In a turbopump's stator stack, 4,200 of these rings a year hold thin vane sheets at a pitch of 7 mm and keep them centred in a 116 mm housing bore. From the face that rests on a sheet, 0.5 mm thick and 110.8 mm across, the next sheet lies at 6.5 mm; the ring below offers a 110.94 mm neck, 1 mm long, under the sheet, and the ring above has a 111 mm recess that reaches down to 5.7 mm. Rotor blades 104 mm across spin inside and can move 0.2 mm sideways, while an O-ring at the top of the stack presses everything together, in vacuum and through bake-out at 80 °C.

Each ring has to grip a sheet, centre itself on the ring below and carry the next one, so it has a skirt underneath and a neck on top. The skirt's 111 mm recess is 1.3 mm deep: it closes round the 0.5 mm sheet and covers 0.8 mm of the neck below. The remaining 0.2 mm keeps the skirt off that ring's step, so the O-ring's force passes through the sheet and clamps it.

From seat to neck end is 6.5 mm, which with the sheet makes the 7 mm pitch. The neck is 110.94 mm, a close fit in the next recess.

The outside is 115.94 mm, so the ring slides down the housing with 0.06 mm of play. A 106 mm bore leaves the blades 1 mm, five times their possible sideways movement, and still supports the sheet over 2.4 mm of its rim.

All surfaces are round, so it is turned, from 6061-T6.

The model, in CadQuery:

```python
"""Flat spacer."""

import cadquery as cq

STACK_D = 116
SLIP = 0.06
ROTOR_H, STATOR_H = 3, 2.5
BLADE_GAP = 0.75
STATOR_T = 0.5
SPACER_BORE, REGISTER_D, REGISTER_L, SKIRT_L = 106, 111, 1, 1.3

pitch = ROTOR_H + STATOR_H + 2 * BLADE_GAP
length = pitch - STATOR_T
neck_d = REGISTER_D - SLIP

body = (
    cq.Workplane("XY", origin=(0, 0, -SKIRT_L))
    .circle((STACK_D - SLIP) / 2)
    .extrude(SKIRT_L + length - REGISTER_L)
    .faces(">Z").workplane()
    .circle(neck_d / 2)
    .extrude(REGISTER_L)
    .faces(">Z").workplane()
    .hole(SPACER_BORE)
)

# The skirt closes round a stator's rim and centres on the ring below.
body = body.faces("<Z").workplane().hole(REGISTER_D, SKIRT_L)

result = (
    body
    .faces(">Z").edges(cq.selectors.RadiusNthSelector(1)).chamfer(0.2)
    .faces("<Z").edges(cq.selectors.RadiusNthSelector(0)).chamfer(0.2)
)
```
